An antenna mast, a 38 mm tube, stands beside a deck rail and is held by two identical holders, one above the other. The mast's axis is 33 mm from the rail's side face. That face has two level slots, 30 mm apart, that take M6 slot nuts; each holder uses one slot. Someone may grab the mast's top with 50 N, about 660 mm above the pair, so each holder sees up to 1.1 kN toward or away from the rail. The mast must slide up and down for setting, then stay put, and must not be drilled. Rain and spray reach everything. The series takes 120 holders a year.

To grip a tube without drilling it, I use a split ring: a 38 mm bore with a 3 mm slit on the side away from the rail, where a key can reach. One M6 screw, 31 mm from the mast's axis, passes one lug and threads into the other, so no loose nut is needed.

The body is milled from 6061-T6 flat bar. It is 26 mm high, which leaves 4 mm between the two holders on their 30 mm slots. The ring's wall is 5 mm at the sides, thin enough to close on the tube.

Toward the rail it spreads into a 90 mm foot with 8 mm ears, screwed down 36 mm either side of the mast. There a driver passes the 48 mm ring freely. With 0.55 kN on each ear and 12 mm of lever, bending comes to about 24 MPa. Generous radii join ears and ring.

The part in FreeCAD (millimetres):

```python
"""Mast clamp."""

import math

import FreeCAD as App
import Part
from FreeCAD import Vector

clear = {3: 3.4, 4: 4.5, 5: 5.5, 6: 6.6, 8: 9, 10: 11}
profile_w = 30
rail_x = 215
rail_outside = rail_x + profile_w / 2
mast_at = (-263, -652)
mast_d = 38
clamp_h, clamp_ear, clamp_base, clamp_d, clamp_slit = 26, 36, 8, 48, 3
clamp_reach = -mast_at[0] - rail_outside
clamp_pinch, clamp_lug = 31, (24, 39)  # the pinch screw from the mast's axis; the lug's width and reach


def outline(points):
    """A closed outline. Its corners have their radius as a third number."""
    corners = []
    for i, (x, y, r) in enumerate(points):
        p = Vector(x, y, 0)
        before = (Vector(*points[i - 1][:2], 0) - p).normalize()
        after = (Vector(*points[(i + 1) % len(points)][:2], 0) - p).normalize()
        half_angle = before.getAngle(after) / 2
        trim = r / math.tan(half_angle)
        middle = p + (before + after).normalize() * (r / math.sin(half_angle) - r)
        corners.append((p + before * trim, middle, p + after * trim))
    edges = []
    for i, (start, middle, end) in enumerate(corners):
        edges.append(Part.LineSegment(corners[i - 1][2], start).toShape())
        edges.append(Part.Arc(start, middle, end).toShape())
    return Part.Face(Part.Wire(edges))


def flipped(points):
    return [(-p[0], *p[1:]) for p in reversed(points)]


def both_sides(half):
    """The right half of an outline, and its mirror image."""
    return half + flipped([p for p in half if p[0]])


def clamp_outline():
    """The rail lies toward -y, the pinch lug toward +y."""
    foot, waist = -clamp_reach, clamp_d / 2
    return outline(both_sides([
        (clamp_ear + 9, foot, 1),
        (clamp_ear + 9, foot + clamp_base, 2),
        (waist, foot + clamp_base, 6.5),
        (waist, 13, 20),
        (clamp_lug[0] / 2, 22, 6.5),
        (clamp_lug[0] / 2, clamp_lug[1], 3),
    ]))


clamp = clamp_outline().extrude(Vector(0, 0, clamp_h))

# the bore's seam is turned into the slit, which leaves the bore a single face
bore = Part.makeCylinder(mast_d / 2, clamp_h).rotated(Vector(0, 0, 0), Vector(0, 0, 1), 90)
slit = Part.makeBox(clamp_slit, 2 * clamp_lug[1], clamp_h, Vector(-clamp_slit / 2, 0, 0))
clamp = clamp.cut(bore).cut(slit)

for s in (-1, 1):
    clamp = clamp.cut(Part.makeCylinder(clear[6] / 2, clamp_base, Vector(s * clamp_ear, -clamp_reach, clamp_h / 2), Vector(0, 1, 0)))

pinch_at = Vector(0, clamp_pinch, clamp_h / 2)
clamp = clamp.cut(Part.makeCylinder(clear[6] / 2, clamp_d, pinch_at, Vector(1, 0, 0)))
clamp = clamp.cut(Part.makeCylinder(6 / 2, clamp_d, pinch_at, Vector(-1, 0, 0)))

result = clamp
Part.show(result)
```
